A pair of these links forms the upper half of the toggle that snaps a breaker's contacts shut.

Start from the upper pivot. There a pin with 2.2 mm ends joins the two links, one each side of a 2 mm thick cradle. The knee is 17.1 mm away: a 3 mm pin that must turn with these links, while the lower links swing on it. Between the cradle's face and the lower link there is 1.7 mm. Just past straight, the link's edge must land on a 3 mm stop pin, centred 4.6 mm to one side of the pivot line at half length.

Each link carries up to 95 N in compression. Indoor air; 200,000 a year.

The stop pin settles the width. Its surface lies 4.6 - 1.5 = 3.1 mm from the pivot line, so a straight-sided link 6.2 mm wide lands on it correctly. Round ends complete a plain slot shape that is the same either way up and can be fitted on both sides.

In the 1.7 mm gap, 1.5 mm sheet leaves 0.1 mm on each face. It also gives the knee pin a longer grip than thinner sheet would: that hole is 2.95 mm, a press fit for a 3 mm pin. The upper hole is 2.3 mm, for a pin end to be riveted over.

The narrowest section is at the knee: 95 N over (6.2 - 2.95) × 1.5 mm is about 20 MPa. DC01 is ample, pierced and blanked in one die and zinc plated.

CAD program (CadQuery, mm):

```python
"""Upper link. Lands on the cradle's knee stop just past straight; on a trip that stop drives the knee back and the contacts open."""

import cadquery as cq

PLAY = 0.1
LINK = 17.1
EYE = 6.2
PIN_D = 3
PIN_TAIL = 2.2
UPPER_T = 1.5
t = UPPER_T
knee_hole = PIN_D - 0.05

link = (
    cq.Workplane("YZ")
    .pushPoints([(LINK / 2, 0)])
    .slot2D(LINK + EYE, EYE)
    .pushPoints([(0, 0)])
    .circle((PIN_TAIL + PLAY) / 2)
    .pushPoints([(LINK, 0)])
    .circle(knee_hole / 2)
    .extrude(t)
)

result = link
```
